We need 20,000 covers a year to close one side of a gear reducer, carry an output bearing and hold the whole unit to the machine.

Measure outward from the middle of the gear wheel, on its axis. The housing has a 76 H7 bore and a joint face at 24 mm, with four M5 threads on an 87 mm circle. The bearing, 55 mm outside and 9 mm wide, starts at 13 mm, and a 0.5 mm shim backs it. A 30 x 40 x 7 shaft seal sits from 23.5 to 30.5 mm. The machine's plate lies at 35 mm. It is 5 mm thick, with a 50 mm locating bore and four M6 screws on a 65 mm circle, midway between the M5 screws.

The bearing pushes sideways with up to 4 kN, and 39 Nm passes to the plate. Oil inside reaches 0.3 bar and must not leak. Stay within 105 mm diameter. Pressure castings here are sound only up to 7 mm thick.

Bearing, seal, housing and plate must share one axis, and the volume pays for a die. I choose a pressure die casting in A380, with about 0.5 mm of stock where it is turned.

The register is 76 h7 and reaches from 18 to 24 mm. Pocket, seal bore and register are turned in one chucking, so the bearing runs true to the housing. A groove 73.6 mm in diameter leaves 1.2 mm for a 1.5 mm O-ring cord, a 20% squeeze.

Cored troughs part the seal boss, bearing boss and register, which keeps the casting from becoming one thick disc. The web between bearing boss and register is 3.5 mm.

Outside, a 50 h8 spigot stands 3 mm high, within the plate's thickness. Four pads carry the M6 threads, each backed by a boss in the trough. The holes are blind, so oil cannot follow the screws. Each takes 39,000 / (4 x 32.5) = 300 N from the torque.

CAD program (build123d, mm):

```python
"""Flange cover."""

from math import radians, tan
from build123d import *

DRAFT = 2
LEAD_IN_ANGLE = 30
EDGE = 0.5
DRILL_POINT, TAP_RUN_OUT = 140, 1.6  # degrees and pitches
HUB_SEAT_D = 55
HUB_BEARING_W = 9
OUTPUT_SEAL_D = 40
SHIM_T = 0.5
SCREWS, SCREW_PCD, SCREW_HOLE_D = 4, 87, 5.5
RIM_D = 98
JOINT_Y = 24
CHAMBER_D = 76
COVER_FACE, RECESS_D, RECESS_Z, DOME_D, DOME_Z, SEAL_MOUTH = 28.5, 75.5, 26, 62, 32.5, 31.5
SPIGOT_D, SPIGOT_BORE, SPIGOT_Z = 50 - 0.02, 44.5, 38  # h8
PADS, PAD_W, PAD_OUT = 4, 12, 39.5
MOUNT_Z, MOUNT_PCD, MOUNT_THREAD, MOUNT_PITCH = 35, 65, 6, 1
MOUNT_DEPTH, PAD_BOSS_D, PAD_CORE_D, PAD_CORE_L = 13, 8, 4.5, 12
REGISTER_D, REGISTER_Z, HUB_SHOULDER, TROUGH_Z = CHAMBER_D - 0.015, 18, 13, 28.5  # the register, H7/h7, sets the centre distance
ORING_Z, ORING_GROOVE_D, ORING_GROOVE_W = 21.5, 73.6, 2
POCKET_Z = HUB_SHOULDER + HUB_BEARING_W + SHIM_T
COVER_STOCK = 0.5
UPRIGHT = (Align.CENTER, Align.CENTER, Align.MIN)
SCREW_PLACES = [(p.position.X, p.position.Y) for p in PolarLocations(SCREW_PCD / 2, SCREWS, 45)]
MOUNT_PLACES = [(p.position.X, p.position.Y) for p in PolarLocations(MOUNT_PCD / 2, PADS)]


def lean(depth, angle=DRAFT):
    return depth * tan(radians(angle))


def point_length(d, angle=DRILL_POINT):
    return lean(d / 2, 90 - angle / 2)


def outline(*corners):
    """A polygon; a third number rounds that corner."""
    with BuildSketch() as sketch:
        with BuildLine():
            FilletPolyline([c[:2] for c in corners], radius=[sum(c[2:]) for c in corners], close=True)
        make_face()
    return sketch.sketch


def turned(*corners):
    """A half section of (radius, z) corners, revolved about z."""
    with BuildPart() as part:
        with BuildSketch(Plane.XZ):
            add(outline(*corners))
        revolve(axis=Axis.Z)
    return part.part


def tapped_hole(d, pitch, depth):
    """Below z = 0: the thread, then the tap drill's run-out and point."""
    core_r, thread = (d - pitch) / 2, depth - TAP_RUN_OUT * pitch
    return turned((0, 0), (d / 2, 0), (d / 2, -thread), (core_r, -thread), (core_r, -depth), (0, -depth - point_length(d - pitch)))


def cover_disc(*dome):
    """The casting's round body; dome leads from the recess to the seal's mouth."""
    rim_r, recess_r = RIM_D / 2, RECESS_D / 2
    seal_r, pocket_r, register_r = OUTPUT_SEAL_D / 2 - COVER_STOCK, HUB_SEAT_D / 2 - COVER_STOCK, CHAMBER_D / 2 + COVER_STOCK
    joint, floor = JOINT_Y - COVER_STOCK, POCKET_Z - COVER_STOCK
    # Seal boss, bearing boss and register, with cored troughs between them
    inside = [(seal_r - 0.25, SEAL_MOUTH), (seal_r + 0.25, POCKET_Z + COVER_STOCK), (seal_r + 3, POCKET_Z + COVER_STOCK, 0.5), (seal_r + 3.4, TROUGH_Z, 0.9),
              (pocket_r - 1.9, TROUGH_Z, 0.9), (pocket_r - 1.5, floor), (pocket_r - 0.25, floor, 0.8), (pocket_r + 0.25, HUB_SHOULDER),
              (pocket_r + 3.5, HUB_SHOULDER, 0.8), (pocket_r + 4, POCKET_Z, 1), (register_r - 5, POCKET_Z, 1), (register_r - 4.5, REGISTER_Z, 0.8),
              (register_r - 0.2, REGISTER_Z), (register_r + 0.1, joint, 0.8), (rim_r, joint)]
    face = [(rim_r - lean(COVER_FACE - joint), COVER_FACE, 0.5), (recess_r, COVER_FACE, 0.5), (recess_r - 1, RECESS_Z, 1.5), (DOME_D / 2, RECESS_Z, 1.5)]
    return turned(*inside, *face, *dome)


def flange_cover_casting():
    spigot_r, bore_r, top = SPIGOT_D / 2 + COVER_STOCK, SPIGOT_BORE / 2, SPIGOT_Z + COVER_STOCK
    with BuildPart() as part:
        add(cover_disc((DOME_D / 2 - 1, DOME_Z, 6), (bore_r + 1, MOUNT_Z), (bore_r, SEAL_MOUTH)))
        # Mounting pads, each backed by a boss in the trough
        with BuildPart(mode=Mode.PRIVATE) as pad:
            with BuildSketch(Plane.XY.offset(MOUNT_Z + COVER_STOCK)):
                add(outline((spigot_r - COVER_STOCK, -PAD_W / 2, 5.5), (PAD_OUT, -PAD_W / 2, 2), (PAD_OUT, PAD_W / 2, 2), (spigot_r - COVER_STOCK, PAD_W / 2, 5.5)))
            extrude(amount=JOINT_Y - MOUNT_Z)
            draft(pad.faces().filter_by(Axis.Z, reverse=True), Plane.XY.offset(MOUNT_Z), DRAFT)
            Cylinder(HUB_SEAT_D / 2, SEAL_MOUTH - 2, align=UPRIGHT, mode=Mode.SUBTRACT)
        with PolarLocations(0, PADS):
            add(pad.part)
        fillet(part.edges(Select.NEW), 0.8)
        with Locations([(x, y, REGISTER_Z + COVER_STOCK) for x, y in MOUNT_PLACES]):
            Cone(PAD_BOSS_D / 2, PAD_BOSS_D / 2 + 0.3, JOINT_Y - REGISTER_Z, align=UPRIGHT)
        add(turned((spigot_r + 3, SEAL_MOUTH - 0.5), (spigot_r, MOUNT_Z, 2), (spigot_r - 0.2, top), (bore_r, top),
                   (bore_r - 0.5, SEAL_MOUTH, 0.6), (OUTPUT_SEAL_D / 2, SEAL_MOUTH)))
        with Locations([(x, y, MOUNT_Z + COVER_STOCK - PAD_CORE_L) for x, y in MOUNT_PLACES]):
            Cone(PAD_CORE_D / 2 - lean(PAD_CORE_L, 3), PAD_CORE_D / 2, PAD_CORE_L, align=UPRIGHT, mode=Mode.SUBTRACT)
    return part.part


def machined_cover(casting):
    seal_r, pocket_r, register_r, groove_r = OUTPUT_SEAL_D / 2, HUB_SEAT_D / 2, REGISTER_D / 2, ORING_GROOVE_D / 2
    low, high = ORING_Z - ORING_GROOVE_W / 2, ORING_Z + ORING_GROOVE_W / 2
    with BuildPart() as part:
        add(casting)
        # Bearing pocket and seal bore
        add(turned((0, HUB_SHOULDER), (pocket_r + EDGE, HUB_SHOULDER), (pocket_r, HUB_SHOULDER + EDGE), (pocket_r, POCKET_Z), (seal_r, POCKET_Z),
                   (seal_r, SEAL_MOUTH - EDGE), (seal_r + lean(EDGE, LEAD_IN_ANGLE), SEAL_MOUTH), (0, SEAL_MOUTH)), mode=Mode.SUBTRACT)
        # Register, O-ring groove and joint face
        add(turned((register_r - EDGE, REGISTER_Z), (register_r, REGISTER_Z + EDGE), (register_r, low), (groove_r, low), (groove_r, high), (register_r, high),
                   (register_r, JOINT_Y), (RIM_D, JOINT_Y), (RIM_D, REGISTER_Z)), mode=Mode.SUBTRACT)
        with Locations(SCREW_PLACES):
            Hole(SCREW_HOLE_D / 2)
    return part.part


spigot_r = SPIGOT_D / 2
with BuildPart() as part:
    add(machined_cover(flange_cover_casting()))
    # Mounting face: spigot 50 h8, four M6 on 65
    add(turned((0, SPIGOT_Z), (spigot_r - EDGE, SPIGOT_Z), (spigot_r, SPIGOT_Z - EDGE), (spigot_r, MOUNT_Z),
               (RIM_D, MOUNT_Z), (RIM_D, SPIGOT_Z + 1), (0, SPIGOT_Z + 1)), mode=Mode.SUBTRACT)
    with Locations([(x, y, MOUNT_Z) for x, y in MOUNT_PLACES]):
        add(tapped_hole(MOUNT_THREAD, MOUNT_PITCH, MOUNT_DEPTH), mode=Mode.SUBTRACT)

result = part.part
```
